Post insulators carry the bare contacts and busbars of 14.4 kV switchgear (17 kV maximum, 95 kV impulse), holding them 190 mm from earthed steel or from another phase. Each end is fixed by one central M10 bolt and may also meet one or two 6 mm key pins, 21.4 mm either side of the bolt and standing up to 7.3 mm out of the seat, which stop a cable terminal from turning. A short circuit pushes the free end sideways with 450 N; the air is that of a ventilated outdoor cabinet, with condensation and some dust for decades, and 11,600 are needed a year.

Across 190 mm the air gap is ample for the impulse. The damp, dirty surface is the harder part, so the path along it has to be much longer than the post.

Eleven skirts do that, alternately 89 and 77 mm across. Ten core lengths of 10.2, five small skirts of 24, four large of 36 and two ends of 37 mm add up to about 440 mm. The radii at the skirts' roots take about 14 mm off that, which leaves 25 mm per kilovolt at 17 kV. The smaller skirts leave wider gaps between the large rims, which water bridges less easily. The skirts taper from 6 to 3 mm, which also helps them out of the mould.

The core is 56 mm thick. Just above the fixed end it bends with 450 × 173 / 17,200 = 4.5 MPa, little for epoxy. But one of the skirts' roots lies right there, and from a sharp corner brittle epoxy cracks as it shrinks in the mould and through years of heat and cold. So every skirt root has a radius of 2 mm, also where the end skirts meet the thicker ends. By the handbook's factor for such a shoulder, about 2.2, the peak at the most bent root is then 10 MPa.

At 11,600 a year a mould pays. Cycloaliphatic epoxy, which stands up to damp and tracking, is gelled under pressure round a grooved, threaded insert at each end. Two recesses per end, 6.2 mm wide and 8 mm deep, take the key pins.

The part in CadQuery (millimetres):

```python
"""Insulator. Large and small skirts in turn. The recesses in each end take key pins where the insulator carries a cable terminal."""

import cadquery as cq

INSULATOR_H, INSULATOR_D, INSULATOR_CORE, INSULATOR_END, SKIRTS, FIRST_SKIRT = 190, 89, 56, 72, 11, 14
SKIRT_ROOT, SKIRT_TIP, SKIRT_STEP = 6, 3, 6
SKIRT_BLEND = 2  # radius of every skirt's root; epoxy cracks from sharp corners
INSERT_D = 19
INSERT_L = 38
INSERT_RELIEF, INSERT_GROOVE, INSERT_NOSE = (30, 1), (10, 18), 3
KEY_OFF = 21.4
KEY_RECESS = (6.2, 8)


def insert_profile(radius):
    """The outside of an insert, from its face inward, with a groove that keys it."""
    r, (near, far) = INSERT_D / 2, INSERT_GROOVE
    return [(radius, 0), (r, 0), (r, near), (r - 2, near + 2), (r - 2, far - 2), (r, far), (r, INSERT_L - INSERT_NOSE), (r - INSERT_NOSE, INSERT_L), (0, INSERT_L)]


def skirt(core, rim, middle):
    """The profile of a tapered skirt, before its root is rounded."""
    return [(core, middle - SKIRT_ROOT / 2), (rim, middle - SKIRT_TIP / 2), (rim, middle + SKIRT_TIP / 2), (core, middle + SKIRT_ROOT / 2)]


core, pitch, skirts = INSULATOR_CORE / 2, (INSULATOR_H - 2 * FIRST_SKIRT) / (SKIRTS - 1), []
for k in range(SKIRTS):
    z, r = FIRST_SKIRT + k * pitch, INSULATOR_D / 2 - SKIRT_STEP * (k % 2)
    skirts += skirt(core, r, z)
end = [*insert_profile(INSULATOR_END / 2)[::-1], (INSULATOR_END / 2 + 2, FIRST_SKIRT - 3)]
profile = [*end, *skirts[1:-1], *[(r, INSULATOR_H - z) for r, z in reversed(end)]]

insulator = cq.Workplane("XZ").polyline(profile).close().revolve(360, (0, 0, 0), (0, 1, 0))
# The skirts' roots lie on the core, and those of the end skirts also on the thicker ends
roots = [edge for edge in insulator.edges("%CIRCLE").vals() if min(abs(edge.radius() - r) for r in (core, INSULATOR_END / 2 + 2)) < 0.1]
insulator = insulator.newObject(roots).fillet(SKIRT_BLEND)
for face, height in (("<Z", 0), (">Z", INSULATOR_H)):
    insulator = (
        insulator.faces(face)
        .workplane(origin=(0, 0, height))
        .hole(*INSERT_RELIEF)
        .pushPoints([(-KEY_OFF, 0), (KEY_OFF, 0)])
        .hole(*KEY_RECESS)
    )

result = insulator
```
